Design the piston that joins a ball nut to a hollow rod in an electric cylinder. It slides in an 80 mm bore. Datum: the nut's flange face, z toward the rod.

The nut's body is 40 mm wide and reaches to z = 73. Its flange has six M6 screws on a 51 mm circle, at 0°, 45°, 135°, 180°, 225° and 315°. The rod ends in an M40 × 1.5 thread with 37 mm usable, of which a 10 mm lock ring behind the piston takes its share. That ring is tightened to 120 N m, so the piston must be held meanwhile.

A ring magnet, 76 × 68 × 35 mm, has its middle at z = 17.5 and works switches outside the bore. Guide tape is 15 mm wide and 1.5 thick. In an overrun the leg may pull with 8 kN or push with 11 kN. The piston may be 106 mm long. Quantity: 60 a year.

The magnet has to be felt outside, so the piston must not be steel. It is turned from 6061 bar.

The bore is drawn 40 mm wide throughout. That width seats the nut, but the last 25 mm are bored to only 38.5 mm, the core of the rod's M40 × 1.5 thread. Seat and thread are cut in one chucking, so nut and rod share an axis. The lock ring clamps with about 120 / (0.2 × 0.04) = 15 kN. With 8 kN of pull the thread sees at most 23,000 / (π × 39 × 25 / 2) = 15 MPa. A push, even of 11 kN, only relieves it.

At the nut's end a seat of 67.9 mm, 35 mm long, takes the magnet. Behind it the body is 79 mm wide. Two tape grooves, at z = 39 and 83 and cut in one chucking, hold the body off the bore and keep it from tilting.

The six M6 threads are 17 mm deep. Between the grooves two opposite 8 mm holes take a pin spanner for the lock ring's torque. The length is 102 mm.

The part in FreeCAD (millimetres):

```python
"""Piston."""

import math
import FreeCAD as App
import Part
from FreeCAD import Vector

PITCH = {5: 0.8, 6: 1, 8: 1.25, 10: 1.5, 12: 1.75, 16: 2}
CORE = {5: 4.2, 6: 5, 8: 6.8, 10: 8.5, 12: 10.2}  # tap drills
LEAD_IN = 0.5
SLIP_PLAY = 0.1
NUT_D = 40
NUT_PCD = 51
NUT_HOLES = [(NUT_PCD / 2 * math.cos(math.radians(a)), NUT_PCD / 2 * math.sin(math.radians(a))) for a in (0, 45, 135, 180, 225, 315)]
BARREL_BORE = 80
PISTON_D, PISTON_L, PISTON_TAP, PISTON_THREAD_L = 79, 102, 17, 25  # at either end of the stroke this leaves 12 to the cylinder's end buffer; a braked stop from 500 mm/s takes 10
PISTON_PIN_D, PISTON_PIN_Z = 8, 68
BAND_L = 15
BAND_ID = 76.7
BAND_Z = (39, 83)
MAGNET_ID = 68
MAGNET_T = 35
ROD_BORE = 31
ROD_THREAD = 40


def corners(outside, inside):
    """The half section of a turned piece in the XZ plane. Both lists rise in z; a corner is (diameter, z) or (diameter, z, chamfer)."""
    ring = [*outside, *reversed(inside)]
    spots, points = [Vector(c[0] / 2, 0, c[1]) for c in ring], []
    for k, (corner, spot) in enumerate(zip(ring, spots)):
        near = (spots[k - 1], spots[(k + 1) % len(ring)])
        points += [spot + (n - spot).normalize() * corner[2] for n in near] if len(corner) > 2 else [spot]
    return points


def turned(outside, inside):
    points = corners(outside, inside)
    section = Part.Face(Part.makePolygon(points + [points[0]]))
    return section.revolve(Vector(0, 0, 0), Vector(0, 0, 1), 360)


def band(inner, outer, z, width):
    """A ring or a groove."""
    return turned([(outer, z), (outer, z + width)], [(inner, z), (inner, z + width)])


def tapped(size, depth, at):
    """A blind thread going up from the given point, drilled three pitches deeper."""
    up = Vector(0, 0, 1)
    return [
        Part.makeCylinder(size / 2, depth, at, up),
        Part.makeCylinder(CORE[size] / 2, depth + 3 * PITCH[size], at, up),
    ]


PISTON_THREAD_Z = PISTON_L - PISTON_THREAD_L
PISTON = ([(MAGNET_ID - SLIP_PLAY, 0, LEAD_IN), (MAGNET_ID - SLIP_PLAY, MAGNET_T), (PISTON_D, MAGNET_T, LEAD_IN), (PISTON_D, PISTON_L, 1)], [(NUT_D, 0, LEAD_IN), (NUT_D, PISTON_L)])  # drawn as one bore: the nut's seat, then the rod's thread, whose core is 38.5
PISTON_GROOVES = [(BAND_ID, z - 0.1, BAND_L + 0.2) for z in BAND_Z]
PISTON_RELIEF = (ROD_THREAD + 0.5, PISTON_THREAD_Z - 3, 3)
PISTON_PINS = [(Vector(0, side * PISTON_D / 2, PISTON_PIN_Z), Vector(0, -side, 0)) for side in (1, -1)]  # for a pin spanner

piston = turned(*PISTON)
for root, z, width in PISTON_GROOVES:
    piston = piston.cut(band(root, BARREL_BORE, z, width))
piston = piston.cut(band(ROD_BORE, *PISTON_RELIEF))
for x, y in NUT_HOLES:
    for drill in tapped(6, PISTON_TAP, Vector(x, y, 0)):
        piston = piston.cut(drill)
for origin, inward in PISTON_PINS:
    piston = piston.cut(Part.makeCylinder(PISTON_PIN_D / 2, PISTON_PIN_D, origin, inward))

result = piston
Part.show(result)
```
